Floor of a spraying drone's centre body; it carries everything below. Datum: its centre, x to the tail; mm.
- Arm clamps, M4: radii 106 and 188 on the diagonals, 23 either side.
- Spacers, M3: radius 78 at ±22.5, ±67.5, ±118 and 180°; radius 146 on the axes.
- Leg sockets, M3: (±130 ±7, ±102 ±16).
- Wall tabs, 20 x 2: 155 from centre, 65 either side of each wall's middle.
- Board, M3: (±16, ±44). Fuse, M3: (-62, ±6).
- Battery sockets, 17 x 36: (-138, ±32), M3 at ±23 in y.
- M4 press nuts, 6.4 holes: (50 and 114, -57 and -21), (83, 29), (109, 55), (138, 28 and 56).
- Ways: 12 at (0, ±128), and at (144, -36) for a lamp's M12 thread; 9 at (96, 42); 6.5 at (-106, -144).

An arm loads its outer clamp with 990 N up and its inner with 840 N down, shared with a roof plate. Live 44 V parts lie above. Wet. 200 yearly.

The plate needs many accurate holes and no raised features, so I rout it from flat sheet in one clamping, without tooling. Phenolic laminate insulates under live parts and does not corrode. I make it 3 mm thick; the clamps tie it to the roof plate, so the two work as a pair.

The outline is a 320 mm square. That leaves 3.75 mm outside the wall slots, which measure 22 x 2.5 mm for the 20 x 2 mm tabs. I cut the corners back by 46 mm, because nothing lies beyond the outer clamps. The cut edge stands 193.7 mm from the centre, so 3.5 mm of laminate remains outside the M4 holes. That is the thinnest margin at a clamp. Lift also pulls the floor outward there: 990 N x 82 mm is 81 N m, and over the 45 mm between the middles of floor and roof that makes 1.8 kN, or 450 N on each of an arm's four bolts. Even without friction, this puts only 21 MPa of shear on the two 3.5 x 3 mm sections outside a hole, which the laminate bears.

M3 and M4 holes are 3.4 and 4.5 mm, to take up small errors between so many neighbours. The battery openings are 17.4 x 36.4 mm with rounded corners, which a router can cut. The lamp's hole at (144, -36) is 12.3 mm, because 12 mm would leave its M12 thread no play.

The model, in CadQuery:

```python
"""Bottom plate."""

import math
import cadquery as cq

ARM_Z = 532
ARM_ANGLES = (-45, 45, 135, 225)
CLEAR = {3: 3.4, 4: 4.5, 5: 5.5, 6: 6.6}
BODY_W, BODY_CUT, BODY_CORNER = 320, 46, 8
PLATE_T, BODY_GAP = 3, 42
FLOOR_Z = ARM_Z - BODY_GAP / 2
BELLY_Z = FLOOR_Z - PLATE_T
PANEL_AT = 155
TAB_AT = 65
TAB_SLOT = (22, 2.5)
HATCH_SCREW_R, RIM_SPACER_R = 78, 146
HATCH_ANGLES = (22.5, 67.5, 118, 180, -118, -67.5, -22.5)  # uneven, because a hatch on the roof plate shares these spacers and must fit one way only
CLAMP_RS = (106, 188)
CLAMP_BOLT_Y = 23
LEG_X, TRACK_Y, SKID_Z, SPLAY = 130, 248, 15, 16.5
LEG_RUN = (BELLY_Z - SKID_Z) / math.cos(math.radians(SPLAY))
LEG_TOP_Y = TRACK_Y - LEG_RUN * math.sin(math.radians(SPLAY))
FOOT_SCREWS = (14, 32)
PUMP_AT = (82, -55)
PUMP_FEET = (36, 64)
PUMP_PORT = 14
METER_AT, SPLIT_AT = (PUMP_AT[0] + PUMP_PORT, 42), (150, 42)
METER_FEET = [(-13, -13), (13, 13)]
SPLIT_FEET = [(-12, -14), (-12, 14)]
PLUG_WAY_D = 9
PDB_POSTS = (32, 88)
INLET_X = -138
INLET_Y = 32
INLET_HOLE = (17.4, 36.4)
INLET_SCREWS = 46
FUSE_X = -62
FUSE_FEET = 12
GROMMET_Y, GROMMET_HOLE = 128, 12  # the two grommets in the floor are also the body's drains
AERIAL_AT = (-106, -144)
LAMP_AT, LAMP_HOLE = (144, -36), 12.3  # clears the lamp's M12 thread


def polar(r, angle):
    return r * math.cos(math.radians(angle)), r * math.sin(math.radians(angle))


def ring_of(r, count, start=0):
    return [polar(r, start + 360 * k / count) for k in range(count)]


def grid_of(dx, dy, at=(0, 0)):
    return [(at[0] + i * dx / 2, at[1] + j * dy / 2) for i in (-1, 1) for j in (-1, 1)]


def turned_by(point, angle):
    x, y = point
    c, s = polar(1, angle)
    return x * c - y * s, x * s + y * c


CLAMP_HOLES = [turned_by((r, side * CLAMP_BOLT_Y), a) for a in ARM_ANGLES for r in CLAMP_RS for side in (-1, 1)]
HATCH_HOLES = [polar(HATCH_SCREW_R, a) for a in HATCH_ANGLES]
RIM_HOLES = ring_of(RIM_SPACER_R, 4)
TAB_PLACES = [(*turned_by((side * TAB_AT, PANEL_AT), a), a) for a in (0, 90, 180, 270) for side in (-1, 1)]
FOOT_HOLES = [p for at in grid_of(2 * LEG_X, 2 * LEG_TOP_Y) for p in grid_of(*FOOT_SCREWS, at)]
PDB_HOLES = grid_of(*PDB_POSTS)
PUMP_HOLES = grid_of(PUMP_FEET[1], PUMP_FEET[0], (PUMP_AT[0], PUMP_AT[1] + 16))
FITTING_HOLES = [(at[0] + x, at[1] + y) for at, feet in ((METER_AT, METER_FEET), (SPLIT_AT, SPLIT_FEET)) for x, y in feet]
INLET_HOLES = [(INLET_X, y + side * INLET_SCREWS / 2) for y in (-INLET_Y, INLET_Y) for side in (-1, 1)]
FUSE_HOLES = [(FUSE_X, side * FUSE_FEET / 2) for side in (-1, 1)]
GROMMETS = [(0, -GROMMET_Y), (0, GROMMET_Y)]
BELLY_HOLES = {CLEAR[3]: FOOT_HOLES + PDB_HOLES + INLET_HOLES + FUSE_HOLES, PLUG_WAY_D: [METER_AT], 6.4: PUMP_HOLES + FITTING_HOLES, 6.5: [AERIAL_AT], GROMMET_HOLE: GROMMETS, LAMP_HOLE: [LAMP_AT]}


def plate_blank():
    """What the two centre plates share: outline, bolt holes and the side panels' slots."""
    plate = (
        cq.Workplane("XY")
        .box(BODY_W, BODY_W, PLATE_T, centered=(True, True, False))
        .edges("|Z").chamfer(BODY_CUT)
        .edges("|Z").fillet(BODY_CORNER)
        .faces(">Z").workplane(origin=(0, 0, 0))
        .pushPoints(CLAMP_HOLES).hole(CLEAR[4])
        .pushPoints(HATCH_HOLES + RIM_HOLES).hole(CLEAR[3])
    )
    for x, y, a in TAB_PLACES:
        plate = plate.pushPoints([(x, y)]).slot2D(*TAB_SLOT, a).cutThruAll()
    return plate


part = plate_blank()
for d, places in BELLY_HOLES.items():
    part = part.pushPoints(places).hole(d)

inlets = (
    cq.Workplane("XY")
    .pushPoints([(INLET_X, -INLET_Y), (INLET_X, INLET_Y)])
    .rect(*INLET_HOLE)
    .extrude(PLATE_T)
    .edges("|Z").fillet(3.5)
)

result = part.cut(inlets)
```
